A motor in the middle of a gantry drives a belt at each side. Design the shaft that carries the torque from the motor's coupling to one belt pulley.

All positions run along the shaft from the outboard face of the outer bearing:
- outer bearing, bore 8 mm: 0 to 5
- pulley, bore 8 mm: belt centre at 12.5, M3 set screw at 22
- inner bearing, bore 8 mm: 178 to 183
- coupling, bore 8 mm: grips from 194 to 204, M4 set screw at 199

The outer bearing's hole is open for 16 mm further outboard. Both set screws come in from the same side.

One shaft may have to take the motor's full 1.2 N m, and the belt pulls sideways with up to 240 N. It turns at 400 rpm and reverses often. The two belts must stay in step within 0.2 mm. Damp air; 200 shafts a year.

Every neighbour has an 8 mm bore, so a plain shaft without steps does the job. I saw it from 304 stainless bar and grind it to fit. It starts 4 mm outboard of the outer bearing and ends with the coupling's grip, 208 mm in all. A sharp end catches in the bearings' bores, so each has a 0.4 mm chamfer; the coupling still grips 9.6 mm.

Two flats, 7 mm long and 0.5 mm deep, lie under the set screws. They stop the screws from slipping, and burrs stay below the ground surface, so pulley and coupling still come off.

Stiffness is the point to check. Over about 177 mm between the two screws, 1.2 N m twists the shaft by 1,200 x 177 / (77,000 x 402) = 0.007 rad. At a pulley radius of 9.55 mm that moves the belt 0.07 mm, within the 0.2 mm allowed.

The belt acts 10 mm from the outer bearing's middle. It bends the shaft with about 2,270 N mm, or 45 MPa, which is low for reversing load.

The part in OpenSCAD (millimetres):

```openscad
// Cross shaft, along z; the outboard face of the outer bearing lies at z = 28.

$fn = 96;

DEPTH = 600;
MID_Y = DEPTH / 2;
BEAM_Y = 22;
X_BELT_Y = 40.5;
SHAFT_D = 8;
X_MOTOR_L = 56;
X_ENCODER_L = 18;
X_STUB_L = 21;
X_MOTOR_Y = MID_Y - (X_MOTOR_L + X_ENCODER_L) / 2;
COUPLING_L = 30;
COUPLING_GRIP = 10;
FLAT = 0.5;
LEAD_IN = 0.4;  // chamfer on both ends
COUPLING_Y = X_MOTOR_Y - X_STUB_L + COUPLING_GRIP - COUPLING_L / 2;
SHAFT_YS = [BEAM_Y + 2, COUPLING_Y - COUPLING_L / 2 + COUPLING_GRIP];
SHAFT_FLAT_L = 7;
SHAFT_FLAT_YS = [X_BELT_Y + 9.5, SHAFT_YS[1] - COUPLING_GRIP / 2];

// Round bar that stands on z = 0, chamfered at both ends.
module chamfered_rod(d, length, chamfer) {
    rotate_extrude()
        polygon([
            [0, 0],
            [d / 2 - chamfer, 0],
            [d / 2, chamfer],
            [d / 2, length - chamfer],
            [d / 2 - chamfer, length],
            [0, length]
        ]);
}

difference() {
    // the ends enter bearings, pulley and coupling
    translate([0, 0, SHAFT_YS[0]])
        chamfered_rod(SHAFT_D, SHAFT_YS[1] - SHAFT_YS[0], LEAD_IN);

    // flats for the set screws
    for (y = SHAFT_FLAT_YS)
        translate([SHAFT_D / 2 - FLAT, -SHAFT_D, y - SHAFT_FLAT_L / 2])
            cube([SHAFT_D / 2 + FLAT, 2 * SHAFT_D, SHAFT_FLAT_L]);
}
```
